Each arm of our six-rotor frame ends in a moulded tray, and the motor needs a stiff, flat seat on top of it. Measure from the motor's axis along the arm.

The motor is up to 56 mm across. It takes M3 screws 16 mm apart across the arm, 19 mm apart along it, four on a 25 mm circle or three on a 32 mm circle, and pulls 29 N upward. The tray's flat rim is about 49 mm wide. It offers M2.5 threads 35.5 mm inboard, 17.5 mm either side, and 26.5 mm outboard, 20.5 mm either side. Inboard stands a tube clamp: its front face is at 28.5 mm and 22 mm wide, then slopes back at 45° to 30 mm wide. Round each inner screw a pocket of 3.5 mm radius is cut into the clamp's side, its floor level with the rim. Outboard, the tray's nose rises at 30.8 mm.

Weight at the arm's tip matters. Yearly need: 3,000.

The four screws hold the plate over a 62 mm span, with the motor between them. Thrust bends it by 29 x 35.5 x 26.5 / 62 = 440 N mm at the motor's axis. There the centre hole and two screw holes leave about 32 mm of width. At 2 mm thick the stress is 440 / (32 x 2² / 6) = 21 MPa, small for carbon/epoxy with 600 MPa.

I rout it from 2 mm twill sheet, dry and under dust extraction. A flat outline needs no tooling of its own and can hold all four motor patterns at once.

The inboard edge follows the clamp's sloped front 0.5 mm away, and two ears reach back beside it to the inner screws. The outboard edge stops 0.5 mm short of the nose. There is a 10 mm hole at the centre, and two slots and a window round the motor pattern.

CAD program (FreeCAD, mm):

```python
"""Motor plate. x runs outboard along the arm from the tube clamp's inner end, so the motor's axis is at x = 76.5; the underside lies on z = 0."""

import math
import FreeCAD as App
import Part
from FreeCAD import Vector


def sin(angle):
    return math.sin(math.radians(angle))


def cos(angle):
    return math.cos(math.radians(angle))


def turned(x, y, angle):
    return x * cos(angle) - y * sin(angle), x * sin(angle) + y * cos(angle)


def across_x(half):
    """A whole outline from its half at +y."""
    return [*half, *((p[0], -p[1], *p[2:]) for p in reversed(half) if p[1])]


CLEAR = {1.6: 1.8, 2.5: 2.7, 3: 3.2}
SHEET = 2
MOTOR_AT = 76.5
MOTOR_ROOM = 57  # the clear circle over the plate, for an outrunner of the 50 x 8 mm class, 56 across
CAP_NOSE = MOTOR_AT - MOTOR_ROOM / 2
REAR_EAR, FRONT_EAR, NOSE_EAR = (7, 17.5), (41, 17.5), (103, 20.5)
MOUNT_SCREWS = [(x, side * y) for x, y in (REAR_EAR, FRONT_EAR, NOSE_EAR) for side in (1, -1)]


def outline(points, radius=0):
    """A polygon with rounded corners; a third number gives a corner a radius of its own."""
    corners = [Vector(p[0], p[1], 0) for p in points]
    ends, arcs = [], []
    for i, p in enumerate(points):
        corner = corners[i]
        r = p[2] if len(p) > 2 else radius
        if not r:
            ends.append((corner, corner))
            continue
        back = (corners[i - 1] - corner).normalize()
        ahead = (corners[(i + 1) % len(corners)] - corner).normalize()
        half = back.getAngle(ahead) / 2
        length = r / math.tan(half)
        start, end = corner + back * length, corner + ahead * length
        middle = corner + (back + ahead).normalize() * (r / math.sin(half) - r)
        ends.append((start, end))
        arcs.append((i, Part.Arc(start, middle, end).toShape()))
    arcs = dict(arcs)
    edges = []
    for i, (start, end) in enumerate(ends):
        edges.append(Part.LineSegment(ends[i - 1][1], start).toShape())
        if i in arcs:
            edges.append(arcs[i])
    return Part.Face(Part.Wire(edges))


def slot(length, width):
    """A slot along x, centred on the origin; length is overall."""
    r = width / 2
    x = length / 2 - r
    return Part.Face(Part.Wire([
        Part.LineSegment(Vector(-x, -r, 0), Vector(x, -r, 0)).toShape(),
        Part.Arc(Vector(x, -r, 0), Vector(x + r, 0, 0), Vector(x, r, 0)).toShape(),
        Part.LineSegment(Vector(x, r, 0), Vector(-x, r, 0)).toShape(),
        Part.Arc(Vector(-x, r, 0), Vector(-x - r, 0, 0), Vector(-x, -r, 0)).toShape(),
    ]))


MOTOR_HOLES = [(MOTOR_AT + x, y) for x, y in [(0, 8), (0, -8), (9.5, 0), (-9.5, 0), *(turned(12.5, 0, a) for a in range(45, 360, 90)), *(turned(16, 0, a) for a in (60, 180, 300))]]
MOTOR_PLATE_SCREWS = MOUNT_SCREWS[2:]


def make_motor_plate():
    up = Vector(0, 0, SHEET)
    x, y = FRONT_EAR
    plate = outline(across_x([(CAP_NOSE + 0.5, 11.2, 1.6), (44.2, 15.5, 1.6), (x + 2.4, 15.5, 0), (x + 0.8, y - 3, 0), (x - 3, y - 3, 2.8), (x - 3, y + 3, 2.8), (45, y + 3.2, 5), (55, 24.3, 8), (106.8, 23.8, 3), (106.8, 16, 1), (105, 13.5, 1.6)])).extrude(up)

    cuts = [Part.makeCylinder(5, SHEET, Vector(MOTOR_AT, 0, 0))]
    cuts.append(outline(across_x([(MOTOR_AT + 17, 10.5), (MOTOR_AT + 23, 8.5)]), 2).extrude(up))
    for side in (1, -1):
        opening = slot(15.5, 4).extrude(up)
        opening.rotate(Vector(0, 0, 0), Vector(0, 0, 1), side * 27)
        opening.translate(Vector(MOTOR_AT - 16.5, side * 11.5, 0))
        cuts.append(opening)
    for x, y in MOTOR_HOLES:
        cuts.append(Part.makeCylinder(CLEAR[3] / 2, SHEET, Vector(x, y, 0)))
    for x, y in MOTOR_PLATE_SCREWS:
        cuts.append(Part.makeCylinder(CLEAR[2.5] / 2, SHEET, Vector(x, y, 0)))
    return plate.cut(cuts)


result = make_motor_plate()
Part.show(result)
```
